For planes with one control rod we need a one-sided lever for the servo's shaft. The rod ends in a clevis with a 1.5 mm pin. Offer at least two lever lengths, with the longest at 12 mm or more.

Shaft end: 40-tooth spline, 4.8 mm over the tips, 4.5 mm at the roots, 2.7 mm long, with a pilot hole 3.7 mm deep in its end. Screw: 2 x 4 mm, with a flange of 4.5 mm; it should reach about 3 mm into the shaft. The lever goes on by hand at about 30 N and may not fall off while the user picks up the screw.

The greatest torque is 0.184 N m, both ways. Above the spline's end, 4.5 mm is free for lever and screw head. It works outdoors, in damp air. Each servo comes with one, so 200,000 a year.

The clevis pin asks for holes of 1.7 mm. Three of them, at 5.2, 9.25 and 13.3 mm from the shaft, give one length more than required and leave 2.35 mm between holes.

At the outer hole the pull is 184/13.3 = 14 N. The arm is 1.5 mm thick and about 6.0 mm wide at the hub's edge, where that pull bends it with about 15 MPa. Damp PA6 bears about 45, so it needs no glass fibre. Injection moulding forms the fine serration directly.

The socket is 0.03 mm smaller than the spline, a push fit that holds the lever by itself. It is 2.3 mm deep in a hub 4 mm high, with a lead-in so the teeth find each other. From the outer side, a recess of 4.8 x 0.8 mm takes the screw's flange. Between recess and socket 0.9 mm remains, and the screw goes 3.1 mm into the shaft. The arm's outer face is flush with the hub's, so the mould can part there.

CAD program (build123d, mm):

```python
"""Single horn, drawn upside down: its outer face lies at z = 0 and the splined socket opens upward."""

from math import acos, cos, degrees, radians, sin
from build123d import *

DRAFT, LEAD_IN = 0.5, 0.3
SPLINE_TEETH = 40
SPLINE_D = 4.8
SPLINE_ROOT_D = 4.5
HORN_GRIP = 0.03
HUB_D, HUB_H, ARM_T, ARM_ROOT_D, ARM_EDGE_R, HUB_EDGE_R = 7.3, 4.0, 1.5, 6.4, 0.3, 0.5
HORN_SOCKET_L, HORN_HOLE_D = 2.3, 2.3
HEAD_RECESS_D, HEAD_RECESS_L = 4.8, 0.8
SINGLE_REACH, SINGLE_TIP_D, SINGLE_FIRST, SINGLE_PITCH, SINGLE_HOLES, SINGLE_HOLE_D = 17.0, 4.6, 5.2, 4.05, 3, 1.7
UP = (Align.CENTER, Align.CENTER, Align.MIN)
DOWN = (Align.CENTER, Align.CENTER, Align.MAX)


def polar(radius, angle):
    return radius * cos(radians(angle)), radius * sin(radians(angle))


def level(z):
    return Plane.XY.offset(z)


def edges_at(shape, z):
    return [e for e in shape.edges() if abs(e.bounding_box().min.Z - z) < 1e-4 and abs(e.bounding_box().max.Z - z) < 1e-4]


def spline_outline(grip=0.0):
    """The 40-tooth serration of the output, or smaller by grip that of a horn's socket."""
    pitch, tip, root = 360 / SPLINE_TEETH, (SPLINE_D - grip) / 2, (SPLINE_ROOT_D - grip) / 2
    tooth = [(root, -0.4), (tip, -0.1), (tip, 0.1), (root, 0.4)]
    with BuildSketch(mode=Mode.PRIVATE) as outline:
        Polygon(*[polar(r, (k + part) * pitch) for k in range(SPLINE_TEETH) for r, part in tooth], align=None)
    return outline.sketch


arms = 1
reach = SINGLE_REACH
tip_d = SINGLE_TIP_D
first = SINGLE_FIRST
pitch = SINGLE_PITCH
holes = SINGLE_HOLES
hole_d = SINGLE_HOLE_D

with BuildPart() as part:
    tip = reach - tip_d / 2
    tangent = degrees(acos((ARM_ROOT_D - tip_d) / 2 / tip))
    with BuildSketch(mode=Mode.PRIVATE) as arm:
        with BuildLine():
            root = CenterArc((0, 0), ARM_ROOT_D / 2, tangent, 360 - 2 * tangent)
            end = CenterArc((tip, 0), tip_d / 2, -tangent, 2 * tangent)
            Line(root @ 1, end @ 0)
            Line(end @ 1, root @ 0)
        make_face()
    for k in range(arms):
        with BuildPart() as blade:
            extrude(arm.sketch.rotate(Axis.Z, k * 360 / arms), amount=ARM_T)
            fillet(edges_at(blade, ARM_T), ARM_EDGE_R)
    with BuildSketch():
        Circle(HUB_D / 2)
    extrude(amount=HUB_H, taper=DRAFT)
    fillet(edges_at(part, HUB_H), HUB_EDGE_R)
    # The socket is a push fit, so the horn stays on before its screw goes in
    with BuildSketch(level(HUB_H)):
        add(spline_outline(HORN_GRIP))
    extrude(amount=-HORN_SOCKET_L, mode=Mode.SUBTRACT)
    with Locations((0, 0, HUB_H)):
        Cone(SPLINE_D / 2 - LEAD_IN, SPLINE_D / 2 + LEAD_IN / 3, LEAD_IN * 4 / 3, align=DOWN, mode=Mode.SUBTRACT)
    Cylinder(HORN_HOLE_D / 2, HUB_H, align=UP, mode=Mode.SUBTRACT)
    Cylinder(HEAD_RECESS_D / 2, HEAD_RECESS_L, align=UP, mode=Mode.SUBTRACT)
    for k in range(holes):
        with PolarLocations(first + k * pitch, arms):
            Cylinder(hole_d / 2, ARM_T, align=UP, mode=Mode.SUBTRACT)

result = part.part
```
